- Upper shell of a laboratory balance. It covers the weighing cell and carries touch terminal and draft shield.
- Datum: pan axis at bench level; x right, y rearward, z up, in mm.
- Base: joint at z 28 in front, 35 in the middle, 68 at the rear. In front and middle a lip stands 3.05 inside the outer face. Earthed M4 bosses at x ±85, y −44 and 111, tops at z 28.
- Cell cover below: x ±45, y −81 to 123, top z 85.5.
- Shield: weighs 27 N, rests at z 84 and hides all inside its outline but the level vial. Two M4 latch bolts at x 0, y ±69, seats z 93.6, must earth its tray. The tail of its latch slide, 12 wide, runs with its underside at z 94 over a seat at x 0, y 134.
- Tray floor: z 102. The pan's 12 mm hub passes through; pan ribs at z 107.2 sink 1 mm at overload.
- Terminal: 23° slope that starts at y −191.5, z 37, plug through it at x 25, 58 up the slope. Four 2.2 mm screws from inside at x ±68, 16 and 70 up the slope. Level vial 10 across: (58, 113, 98).
- 20 ml spills, ethanol, IP41.
- 4,000 a year.

The shell has to pass earth from the base to the tray, so it is metal. At 4,000 a year a die pays for itself, and die-cast A380 gives wells, bosses and collar in one piece. Bare well floors and threads make the contact.

The walls are 2.5 mm, which leaves 0.55 mm to the base's lip. Four wells reach down to the base's bosses, so the screws go in from above and the shield hides them. Curbs 3 mm high keep drips out of the wells.

A flat top at z 84 would strike the cell cover. A deck therefore rises to z 90 and clears it by 2 mm. Bosses on the deck give the latch bolts 6.1 mm of thread; the deck's wall alone would give 2.5 mm.

The collar round the hub ends at z 105.5. That is 3.5 mm above the tray's floor, and still 0.7 mm under the pan's ribs at overload. Its bore clears the hub by at least 3.6 mm. A 1.8 mm curb guards the window for the terminal's plug.

CAD program (CadQuery, mm):

```python
"""Housing. The program's origin lies 19 mm in front of the pan axis, at bench level."""

from math import cos, radians, sin, tan
import cadquery as cq

SIDES = (-1, 1)
CLEAR = {1.6: 1.8, 2.2: 2.5, 3: 3.4, 4: 4.5}
draft = 1.5
short_draft = 3
half_w, nose_y, rear_y = 101, -174, 175
nose_half_w, waist, shoulder_y = 82, (89, -98), -81
nose_lean = 5
nose_r, waist_r, shoulder_r, rear_r = 10, 12, 18, 12
belt_z = 27
seam_z = 35
top_z = 84
ramp_y, panel_y, panel_lean, panel_z = -90, 115, 4, 68
wall = 2.5
root_r = 1
step_y, brow_z, brow_y = -94.8, 78.5, -82.5
deck, deck_z = (48.5, -68, 146), 90  # half width, front, rear
pan_y = 19
collar_d, collar_z = 25, 105.5  # keeps spills out of the stem hole
well_spots = [(s * 85, y) for s in SIDES for y in (-25, 130)]
well_d, well_z, well_curb = 12.5, 28, 3
vial_spot = (58, 132)
vial_d = 10
vial_z = 98
slope = 23
terminal = cq.Plane((0, -172.5, 37), (1, 0, 0), (0, -sin(radians(slope)), cos(radians(slope))))
module = (104, 70)
bezel_spots = [(s * 68, v) for s in SIDES for v in (16, 70)]
cable_window, cable_window_at, curb, curb_h = (31, 14), (25, 58), (40, 23), 1.8
latch_tail_w = 12
latch_z = 94
bolt_ys = (-50, 88)
bolt_seat_z = latch_z - 0.4
tab_y = 168
finger_y = tab_y - 14


def outline(corners):
    """A face through corners (u, v) or (u, v, radius)."""
    face = cq.Face.makeFromWires(cq.Wire.makePolygon([cq.Vector(*c[:2]) for c in corners], close=True))
    for u, v, r in (c for c in corners if len(c) > 2):
        corner = min(face.Vertices(), key=lambda p: (p.Center() - cq.Vector(u, v, 0)).Length)
        face = face.fillet2D(r, [corner])
    return face


def mirrored(right):
    """The corners of an outline whose right half is given."""
    return right + [(-u, *rest) for u, *rest in reversed(right)]


def pad(size, at, r, start, end, taper):
    """A rounded rectangle extruded from one level up to another, narrowing by the taper."""
    profile = cq.Sketch().rect(*size).vertices().fillet(r)
    return cq.Workplane("XY", origin=(*at, start)).placeSketch(profile).extrude(end - start, taper=taper)


def cones(spots, d, start, end, taper):
    """Round bosses or holes from one level to another, narrowing by the taper."""
    height = abs(end - start)
    cone = cq.Solid.makeCone(
        d / 2, d / 2 - height * tan(radians(taper)), height, cq.Vector(0, 0, 0), cq.Vector(0, 0, end - start)
    )
    return cq.Workplane("XY", origin=(0, 0, start)).pushPoints(spots).eachpoint(lambda at: cone.moved(at), True)


def across(corners, half=150):
    """Extrudes a side view (y, z) across the balance."""
    solid = cq.Solid.extrudeLinear(outline(corners), cq.Vector(0, 0, 2 * half))
    return cq.Workplane(obj=solid.moved(cq.Plane.named("YZ", (-half, 0, 0)).location))


def roots(part, z, way=1):
    """The inside corners where walls and bosses stand on the faces of one level, or hang from them."""
    faces = part.val().Faces()
    floors = [
        face for face in faces
        if face.geomType() == "PLANE" and abs(face.Center().z - z) < 0.01 and face.normalAt().z * way > 0.99
    ]
    walls = [edge for face in faces if (face.Center().z - z) * way > 0.01 for edge in face.Edges()]
    return [edge for face in floors for edge in face.Edges() if any(edge.isSame(other) for other in walls)]


def plan(z, inset=0):
    """The outline of the body at a height: all walls lean in, those of the nose more."""
    rise = (z - belt_z) / (top_z - belt_z)
    i, lean = inset + (z - belt_z) * tan(radians(draft)), nose_lean * rise
    return outline(mirrored([
        (nose_half_w - i - lean, nose_y + i, nose_r - inset),
        (waist[0] - i - lean, waist[1] + i / 2, waist_r + inset),
        (half_w - i, shoulder_y + i / 2, shoulder_r - inset),
        (half_w - i, rear_y - i, rear_r - inset),
    ])).moved(cq.Location(cq.Vector(0, 0, z)))


def skin(inset=0, top=top_z):
    wires = [plan(belt_z, inset).outerWire(), plan(top, inset).outerWire()]
    return cq.Workplane(obj=cq.Solid.makeLoft(wires, True))


def seam():
    """The side view of all that lies under the joint between base and housing."""
    far = 250
    return [(-far, 0), (far, 0), (far, panel_z), (panel_y + panel_lean, panel_z, 4), (panel_y, seam_z, 2),
            (ramp_y, seam_z), (nose_y + 2 * nose_r, belt_z + 1), (-far, belt_z + 1)]


def below_slope(inset=0):
    """The side view of the housing: slope under the terminal, step, brow and top."""
    def height(y):
        return terminal.origin.z + (y - terminal.origin.y) * tan(radians(slope)) - inset / cos(radians(slope))
    front = nose_y - 5
    return [(front, 0), (rear_y + 5, 0), (rear_y + 5, top_z - inset), (brow_y + inset / 4, top_z - inset, 3),
            (step_y + inset + 0.5, brow_z - inset / 2, 1), (step_y + inset, height(step_y + inset), 0.5 + inset),
            (front, height(front))]


half, front, rear = deck
deck_size, deck_at = (2 * half, rear - front), (0, (front + rear) / 2)
stem = [(0, pan_y)]
bolts = [(0, y) for y in bolt_ys]
window_at = terminal.toWorldCoords(cable_window_at).toTuple()[:2]

housing = skin(top=top_z + 1).intersect(across(below_slope()))

# A curb keeps drips that run under the bezel out of the plug's window
curb_slab = (
    cq.Workplane(terminal)
    .workplane(offset=-1)
    .center(*cable_window_at)
    .rect(*module)
    .extrude(curb_h + 1)
)
housing = (
    housing
    .union(pad(curb, window_at, 5, terminal.origin.z, brow_z, short_draft).intersect(curb_slab))
    .cut(skin(wall).intersect(across(below_slope(wall))))
    .cut(across(seam()))
)

# Deck over the cell, stem collar, seats of the vial, the latch bolts and the slide's tail
deck_void = (deck_size[0] - 2 * wall, deck_size[1] - 2 * wall)
housing = (
    housing
    .union(pad(deck_size, deck_at, 6, top_z, deck_z, short_draft))
    .cut(pad(deck_void, deck_at, 3.5, top_z - wall, deck_z - wall, short_draft))
    .union(cones(stem, collar_d, deck_z, collar_z, 2))
    .cut(cones(stem, collar_d - 2 * wall + 0.5, deck_z - wall, collar_z, 2))
    .union(cones([vial_spot], vial_d + 5, top_z, vial_z + 1.5, short_draft))
    .cut(cones([vial_spot], vial_d + 0.5, top_z - wall, vial_z - wall, short_draft))
    .cut(cones([vial_spot], vial_d + 0.4, vial_z + 1.5, vial_z, short_draft))
    .union(cones(bolts, 10, deck_z, bolt_seat_z, short_draft))
    .union(pad((latch_tail_w, 3.5), (0, finger_y - wall / 2), 1.5, top_z, bolt_seat_z, short_draft))
)

# Screw wells with curbs, which the shield frame covers
housing = (
    housing
    .union(cones(well_spots, well_d + 2 * wall, top_z - wall, well_z, draft))
    .union(cones(well_spots, well_d + 4, top_z, top_z + well_curb, short_draft))
    .cut(cones(well_spots, well_d, top_z + well_curb, well_z + 3, draft))
    .cut(cones(well_spots, CLEAR[4] + 0.3, well_z, well_z + 3, short_draft))
)

# Window for the display's plug
housing = housing.cut(pad(cable_window, window_at, 2, terminal.origin.z, brow_z, -short_draft))

for z in (top_z, deck_z):
    housing = housing.newObject(roots(housing, z) + roots(housing, z - wall, -1)).fillet(root_r)

# Holes for the latch bolts and the bezel's screws
bolt_holes = (
    cq.Workplane("XY", origin=(0, 0, deck_z - wall))
    .pushPoints(bolts)
    .circle(4 / 2)
    .extrude(bolt_seat_z - deck_z + wall)
)
bezel_holes = cq.Workplane(terminal).pushPoints(bezel_spots).circle(CLEAR[2.2] / 2).extrude(-wall - 0.1)

result = housing.cut(bolt_holes).cut(bezel_holes)
```
